A small servo reads its position through this contact, which rides under a plastic slider and joins two printed tracks on a circuit board while it travels 13.5 mm at up to 104 mm/s. The slider's underside is 0.9 mm above the board, is 4.7 mm long and has two 0.6 mm pegs 0.7 mm from one end, 0.575 mm to each side of the centre line; the tracks are 0.05 mm high, a carbon one 1.6 mm wide centred 0.7 mm to one side of that line and a silver one 1.05 mm wide centred 0.975 mm to the other, between walls 3.1 mm apart. Contact must survive dust and vibration with little drag, at 60,000 pieces a year.

Only 0.85 mm of height is left for a spring, so it has to be thin and fairly long. I stamp it from 0.06 mm phosphor bronze in a progressive die and plate it with gold, so that the contact stays clean at a light force.

A plate of 1.3 x 2.3 mm fits over the pegs with 0.65 mm holes, close enough to keep the fingers off the walls. Four fingers, each 0.2 mm wide, slope down at 16° under the slider. Two run on the carbon and two on the silver, with 0.2 mm between the two of a pair, so a speck of dust under one doesn't break the contact. With a single finger on the silver, a speck under that one would. Their straight part is 2.8 mm long. Bent 6° further than they sit, they press with about 0.015 N each at some 0.3% strain, which hard bronze bears. That is 0.06 N for all four, so the drag stays small.

A silver track 1.05 mm wide would end only 0.1 mm beside the inner finger of its pair, too little for the slider's play. I therefore ask the board's designer to print both tracks 1.3 mm wide, centred 0.85 mm to each side of the line, and the fingers are drawn to suit. That gives each pair 0.35 mm of track on either side, and leaves 0.4 mm between the tracks so that the two prints can't touch.

The ends turn up again with a 0.3 mm inside radius, so a round heel slides on the track in both directions.

The model, in CadQuery:

```python
"""Wiper, drawn as it sits on the tracks; its fingers are stamped at 22 degrees, not 16.

The plate's upper face lies at z = 0, and the fingers leave it at x = 0.
"""

from math import cos, radians, sin
import cadquery as cq

track_t = 0.05
wiper_w, finger_w, finger_gap = 2.3, 0.2, 0.2
outer_finger = (wiper_w - finger_w) / 2
inner_finger = outer_finger - finger_w - finger_gap
fingers = [-outer_finger, -inner_finger, inner_finger, outer_finger]  # two ride on the carbon, two on the silver
slider_gap = 0.9
peg_pitch = 1.15
wiper_t, wiper_plate_l, wiper_hole_d = 0.06, 1.3, 0.65  # close on the pegs, which keep the fingers off the cavity's walls
finger_angle, tip_angle, finger_bend_r, finger_tip_l = 16, 55, 0.3, 0.2
both_bends = 2 * finger_bend_r + wiper_t
finger_l = (slider_gap - track_t - wiper_t - both_bends * (1 - cos(radians(finger_angle)))) / sin(radians(finger_angle))


def polar(centre, radius, angle):
    """The point at a radius and an angle from a centre."""
    return (centre[0] + radius * cos(radians(angle)), centre[1] + radius * sin(radians(angle)))


outer_r = finger_bend_r + wiper_t
root = (0, -outer_r)  # centres of the two bends
heel = polar(polar(root, both_bends, 90 + finger_angle), finger_l, 180 + finger_angle)
heel_start = 270 + finger_angle
heel_mid, heel_end = heel_start - tip_angle / 2, heel_start - tip_angle

finger = (
    cq.Workplane("XZ")
    .moveTo(0, 0)
    .threePointArc(polar(root, outer_r, 90 + finger_angle / 2), polar(root, outer_r, 90 + finger_angle))
    .lineTo(*polar(heel, finger_bend_r, heel_start))
    .threePointArc(polar(heel, finger_bend_r, heel_mid), polar(heel, finger_bend_r, heel_end))
    .polarLine(finger_tip_l, heel_end - 90)
    .polarLine(wiper_t, heel_end)
    .lineTo(*polar(heel, outer_r, heel_end))
    .threePointArc(polar(heel, outer_r, heel_mid), polar(heel, outer_r, heel_start))
    .lineTo(*polar(root, finger_bend_r, 90 + finger_angle))
    .threePointArc(polar(root, finger_bend_r, 90 + finger_angle / 2), (0, -wiper_t))
    .close()
    .extrude(finger_w / 2, both=True)
)

wiper = (
    cq.Workplane("XY", origin=(0, 0, -wiper_t))
    .box(wiper_plate_l, wiper_w, wiper_t, centered=(False, True, False))
    .faces(">Z")
    .workplane(origin=(0, 0, 0))
    .pushPoints([(wiper_plate_l / 2, side * peg_pitch / 2) for side in (-1, 1)])
    .hole(wiper_hole_d)
)
for y in fingers:
    wiper = wiper.union(finger.translate((0, y, 0)))

result = wiper
```
